- Drives a mulcher rotor from a bevel wheel at 90 degrees, stepping the speed up by 1.92 to 1,831 rpm.
- Mating wheel: 23 straight teeth, module 5.5, 20 degree pressure angle, 20 mm face, addendum 0.8 module.
- Datum: the point where both axes cross.
- Rotor shaft below it: six splines, 21 × 25 mm, with a 35 mm shoulder at 80 mm from the datum. The shaft ends at 49.5 mm, where an M10 bolt and a 28 mm washer clamp down.
- Torque: 57 N m working, 177 N m when the overload clutch slips.
- Runs in gear oil, with shocks from stones.
- 300 a year.

A step-up of 1.92 from 23 teeth gives 12 teeth here. So few would be badly undercut with full-height teeth. With the 0.8 module addendum the limit is 2 × 0.8 / sin² 20° = 13.7, and this bevel pinion counts as 12 / cos 27.6° = 13.5, so it is all but clear.

At 177 N m the tooth load is 177 / 0.0284 = 6.2 kN at the mean radius. With stones behind it, that calls for a hard flank on a tough core: 16MnCr5, turned, broached, the teeth milled, then case hardened and ground.

The gear's bore runs from 49 to 80 mm below the crossing point, and the inner tips of the teeth rise round the washer to 44 mm. The gear rests on the shaft's shoulder and its front face stands 0.5 mm past the shaft's end, so the washer clamps it. A 36 mm hub carries the splines on down to the shoulder. Over the 31 mm length their flanks see about 41 MPa at the clutch's limit.

CAD program (CadQuery, mm):

```python
"""Bevel pinion."""

from math import acos, asin, atan, cos, hypot, pi, radians, sin, tan
import cadquery as cq

LEAD_IN = 0.5
MODULE, FACE, TEETH, MATE = 5.5, 20, 12, 23
PRESSURE_ANGLE, BACKLASH, ADDENDUM, FLANK_DEPTH = 20, 0.4, 0.8, 0.73  # the last two in modules
PINION_FRONT, PINION_BACK, PINION_END, PINION_HUB_D = 49, 68, 80, 36
SMALL_SPLINE = (25, 21, 4.9)  # ISO 14, 6 x 21 x 25
SPLINE_PLAY = 0.2

# half angle and length of the pitch cone, and the share of that length at which the teeth begin
pitch = atan(TEETH / MATE)
length = MODULE / 2 * hypot(TEETH, MATE)
small = 1 - FACE / length


def gear_blank():
    """Inner cone, tip cone, back cone and hub, revolved from the half section (r, z)."""
    tip_r = length * sin(pitch) + ADDENDUM * MODULE * cos(pitch)
    tip_z = -length * cos(pitch) + ADDENDUM * MODULE * sin(pitch)
    toe = tip_r * small - (PINION_FRONT + tip_z * small) / tan(pitch)
    heel = tip_r - (PINION_BACK + tip_z) / tan(pitch)
    hub, bore = PINION_HUB_D / 2, SMALL_SPLINE[1] / 2
    return (
        cq.Workplane("XZ")
        .polyline([
            (toe, -PINION_FRONT),
            (tip_r * small, tip_z * small),
            (tip_r, tip_z),
            (heel, -PINION_BACK),
            (hub, -PINION_BACK),
            (hub, -PINION_END + LEAD_IN),
            (hub - LEAD_IN, -PINION_END),
            (bore + LEAD_IN, -PINION_END),
            (bore, -PINION_END + LEAD_IN),
            (bore, -PINION_FRONT - LEAD_IN),
            (bore + LEAD_IN, -PINION_FRONT),
        ])
        .close()
        .revolve(360, (0, 0, 0), (0, 1, 0))
    )


def tooth_gap():
    """Outline of a tooth gap at the large end: x is half its width, y the height over the pitch cone."""
    base = asin(sin(pitch) * cos(radians(PRESSURE_ANGLE)))

    def involute(cone):
        return acos(cos(cone) / cos(base)) / sin(base) - acos(tan(base) / tan(cone))

    def point(height):
        cone = pitch + height / length
        half = (pi + BACKLASH / MODULE) / (2 * TEETH) + involute(cone) - involute(pitch)
        out, side, along = sin(cone) * cos(half), sin(cone) * sin(half), cos(cone)
        size = length / (out * sin(pitch) + along * cos(pitch))
        return side * size, (out * cos(pitch) - along * sin(pitch)) * size

    # the flank is an arc down to near the base cone and straight below it
    depth = 0.9 * length * (pitch - base)
    start, middle, tip = point(-depth), point(1), point(ADDENDUM * MODULE + 1.2)
    slope = cq.Edge.makeThreePointArc(cq.Vector(*start), cq.Vector(*middle), cq.Vector(*tip)).tangentAt(0)
    straight = FLANK_DEPTH * MODULE - depth
    foot = (start[0] - slope.x * straight, start[1] - slope.y * straight)

    # the root is round and tangent to both flanks
    radius = foot[0] / slope.y
    centre = foot[1] + radius * slope.x
    root = (0, centre - radius)
    root_middle = (radius * sin(radians(30)), centre - radius * cos(radians(30)))

    def other(p):
        return -p[0], p[1]

    # the apex is the origin and the hub points to -z
    ray = cq.Vector(sin(pitch), 0, -cos(pitch))
    return (
        cq.Workplane(cq.Plane(ray * length, (0, 1, 0), ray))
        .moveTo(*root)
        .threePointArc(root_middle, foot)
        .lineTo(*start)
        .threePointArc(middle, tip)
        .lineTo(*other(tip))
        .threePointArc(other(middle), other(start))
        .lineTo(*other(foot))
        .threePointArc(other(root_middle), root)
        .close()
        .val()
    )


result = gear_blank()

# the six ways of the splined hub
outside, _, tooth = SMALL_SPLINE
way = cq.Workplane("XY").box(outside + 2 * SPLINE_PLAY, tooth + SPLINE_PLAY, 1000)
for k in range(3):
    result = result.cut(way.rotate((0, 0, 0), (0, 0, 1), 60 * k))

# tooth gaps, tapering towards the apex
gap = tooth_gap()
sections = [
    gap.transformGeometry(cq.Matrix([[f, 0, 0, 0], [0, f, 0, 0], [0, 0, f, 0]]))
    for f in (small - 0.03, 1.03)
]
cutter = cq.Workplane(obj=cq.Solid.makeLoft(sections, True))
for k in range(TEETH):
    result = result.cut(cutter.rotate((0, 0, 0), (0, 0, 1), (180 + 360 * k) / TEETH))
```
